- Closes a lamp window in the end wall of a toy car's axle housing: light out, grit kept out.
- Datum: wheel axle; z outward along it, x to the housing's nose, y across.
- Wall: inner face z 23.48, outer face z 25.48 at y 0; both lean inward by 1° to either side, and lie 0.11 mm further in at y ±6.3.
- Window: x -13 to -5.7 at y ±5.5, bulging by 0.29 mm a side toward y 0, where the housing's two halves meet.
- Behind it is a lamp board, front face at z 19.4, x -12.5 to -4.5, reaching well past the window in y.
- A wheel turns just outside, so nothing may stand beyond the outer face.
- It is laid in with the board before the housing is closed, and no separate fixing is wanted.
- Four a car, 800,000 a year.

Between wall and board there are 4.1 mm at y 0 and 3.97 mm at the flange's edges, enough to trap the pane without screws or glue. It is moulded in clear PC. A flange 1 mm thick, 0.5 to 0.8 mm larger than the window all round, lies behind the wall, so the pane can't fall out. Four feet, 1 mm square at their tips, stand on the board near its edges, so it can't be pushed in. They are 2.75 mm long, which leaves 0.22 mm of play along the axle. Feet of 2.9 mm would leave only 0.07 mm, while the thickness of a 1 mm board alone may vary by 0.1 mm, so some panes would be pinched.

The front fills the window with 0.07 to 0.1 mm a side, bulge included, and is 1.9 mm deep. Even with the flange against the wall it ends 0.12 to 0.21 mm inside the outer face, clear of the wheel; a depth of 2 mm would leave only 0.02 mm at its ends. Grit would have to pass that gap and then turn behind the flange. The same shape serves all four windows because it is symmetrical about y 0.

CAD program (CadQuery, mm):

```python
"""Lamp pane. Fills a lamp's window; its flange lies behind the housing's wall, and its feet stand on the lamp board."""

import math
import cadquery as cq


def tan(degrees):
    return math.tan(math.radians(degrees))


WALL = 2
DRAFT = 1
FIT = 0.1
CASE_TOP = 18.4
GEARBOX_X = 29  # from the housing's middle to z 0
POD_END = 54.5
LAMP_WINDOW, WINDOW_DRAFT = (-13, -5.7, 5.5), 3  # x from, x to, half length along y
PANE_FLANGE, PANE_T, PANE_FEET, PANE_Z = 0.8, 1, (-11.9, -5.25), POD_END - GEARBOX_X - WALL - 2 * FIT  # a clear pane shuts each window
LAMP_T = 1
FEET_PLAY = 0.15  # left free before the board, whose thickness varies

x0, x1, high = LAMP_WINDOW
belly = high * tan(WINDOW_DRAFT)
window = [(x0, -high), (x1, -high), (x1 + belly, 0), (x1, high), (x0, high), (x0 - belly, 0)]

flange = (
    cq.Workplane("XY", origin=((x0 + x1) / 2, 0, PANE_Z - PANE_T))
    .box(x1 - x0 + 2 * PANE_FLANGE, 2 * (high + PANE_FLANGE), PANE_T, centered=(True, True, False))
    .edges("|Z")
    .fillet(1.5)
)

plug_height = WALL - FIT  # stays inside the outer face when the flange lies against the wall
plug = (
    cq.Workplane("XY", origin=(0, 0, PANE_Z))
    .polyline(window)
    .close()
    .offset2D(plug_height * tan(DRAFT) - FIT, "intersection")
    .extrude(plug_height, taper=DRAFT)
)

feet_height = PANE_Z - PANE_T - (CASE_TOP + LAMP_T + FEET_PLAY)
feet_root = 1 + 2 * feet_height * tan(DRAFT)  # the feet are 1 x 1 at their tips
feet = (
    cq.Workplane("XY", origin=(0, 0, PANE_Z - PANE_T))
    .pushPoints([(x, y) for x in PANE_FEET for y in (0.6 - high, high - 0.6)])
    .rect(feet_root, feet_root)
    .extrude(-feet_height, taper=DRAFT)
)

result = flange.union(plug).union(feet)
```
